- Shields an upright servo motor on a welding robot's turret from spatter and knocks. The motor is sealed by itself.
- Datum: turret axis at deck height; x left, y back, z up.
- Motor: 100 mm square, centred at x 90, y 0, and 150 high. Its power plug leaves toward +y at z 61, between x 74 and 106; its encoder plug leaves toward −x.
- Fixing: a cast rail with its face at x 150 has two M5 threads, 9 deep, at y ±25, z 39.
- A wire reel in its case, 165 mm in radius, is slid in along x from the left, about an axis at y 196, z 213.
- Must come off without touching the motor.
- Quantity: 1,500 a year.

The plugs need open sides, so this is a hood and not a box. A panel lies on the rail's face, and a roof and a front wall run 112 mm back from it. The rear wall stops after 40 mm, at x 112, clear of the power plug. The −x side and the bottom are open.

Sheet steel of 2 mm takes knocks and spatter. It is laser cut, bent three times and powder coated. The roof clears the motor by 4 mm and the walls by 13 mm.

The reel decides the odd corner. A square top rear corner would stand about 143 mm from the reel's axis, inside the 165 mm case. I cut off 23 by 44 mm, which leaves 168 mm, so the case slides past with 3 mm to spare.

Two M5 screws through the panel hold the cover, and it lifts off sideways.

The part in OpenSCAD (millimetres):

```openscad
// J1 motor cover. Here z is counted from the floor, and the deck is at z 400.

$fn = 96;

CLEAR_5 = 5.5;  // clearance hole for M5

COVER_X = 150;
COVER_Y = 63;
COVER_LOW = 431;
COVER_TOP = 556;
COVER_SHEET = 2;
COVER_CORNER = [23, 44];  // off its rear top corner, along y and z, so that the reel and its case slide past
COVER_HOLES = [[-25, COVER_LOW + 8], [25, COVER_LOW + 8]];  // along y and z

radius = COVER_SHEET;  // inside the bends
bend = radius + COVER_SHEET;
half = COVER_Y - COVER_SHEET;
top = COVER_TOP - bend;
high = top - 1 - COVER_LOW;
roof = half - COVER_CORNER[0];
rear = top - COVER_CORNER[1];
face = COVER_X + COVER_SHEET;
lap = 1;  // how far a flange's root runs into the plate


// A point of a bend's arc, from the plate (0 degrees) to the flange (90 degrees).
function arc(r, a) = [r * sin(a), bend - r * cos(a)];

// A flange folded up at right angles, with its bend. The edge runs along z, the flange stands along y.
module flap(length, height) {
    steps = $fn / 4;
    linear_extrude(length)
        polygon([
            [-lap, 0],
            for (i = [0 : steps]) arc(bend, 90 * i / steps),
            [bend, height],
            [radius, height],
            for (i = [steps : -1 : 0]) arc(radius, 90 * i / steps),
            [-lap, COVER_SHEET]
        ]);
}

module plate() {
    translate([COVER_X, 0, 0])
        rotate([90, 0, 90])
            linear_extrude(COVER_SHEET)
                difference() {
                    polygon([[half, COVER_LOW], [half, rear], [roof, top], [-half, top], [-half, COVER_LOW]]);
                    for (spot = COVER_HOLES)
                        translate(spot) circle(d = CLEAR_5);
                }
}

union() {
    plate();

    // the short side, below the cut corner
    translate([face, half, COVER_LOW])
        rotate([0, 0, 90])
            flap(high - COVER_CORNER[1], 40);

    // the long side
    mirror([0, 1, 0])
        translate([face, half, COVER_LOW])
            rotate([0, 0, 90])
                flap(high, 112);

    // the roof
    translate([face, roof - 1, top])
        rotate([90, 0, 0])
            rotate([0, 0, 90])
                flap(half + roof - 2, 112);
}
```
